Two TO-247 packages stand side by side against a heat sink, and one M3 screw midway between them has to press both. Design the piece that carries the screw's force to them. The packages are 15.9 mm wide and 21 mm high, with live legs leaving the lower edge. The same piece must serve two pairs: one with centres 24 mm apart and the screw 13.5 mm above the lower edge, the other 28 mm apart and 10.5 mm above it. The screws of the two pairs are 54.5 mm apart in one row. Each pulls 360 N through an 8 mm disc spring that bears on your part. It works indoors, in warm moving air. Each supply takes two, so 100,000 a year.

This is a short beam loaded in the middle, and a flat steel bar does it. The wider pair sets the strength: 180 N at 14 mm from the screw gives 2,520 N mm. Beside the 3.4 mm hole a bar 14 mm high and 3.04 mm thick has a section modulus of 10.6 x 3.04² / 6 = 16.3 mm³, so the stress is 154 MPa. S235 yields at 235 MPa. A 2 mm bar would see about 356 MPa and bend for good.

At 42 mm long it reaches well past the centres of both pairs, and leaves 12.5 mm between the two bars. The 14 mm height stays on the packages at either screw height and at least 3.5 mm above the edge with the live legs.

The bar is blanked and pierced in one stroke, tumbled so that no burr cuts the packages, and zinc-plated against rust. The hole is wider than the steel is thick, which spares the punch. Corners have a 2 mm radius.

CAD program (OpenSCAD, mm):

```openscad
// Clamp bar.

$fn = 96;

M3_CLEAR = 3.4;
BAR_T = 3.04;
BAR_L = 42;
BAR_H = 14;
CORNER_R = 2;

eps = 0.01;

difference() {
    linear_extrude(BAR_T)
        offset(r = CORNER_R)
            square([BAR_L - 2 * CORNER_R, BAR_H - 2 * CORNER_R], center = true);

    translate([0, 0, -eps])
        cylinder(d = M3_CLEAR, h = BAR_T + 2 * eps);
}
```
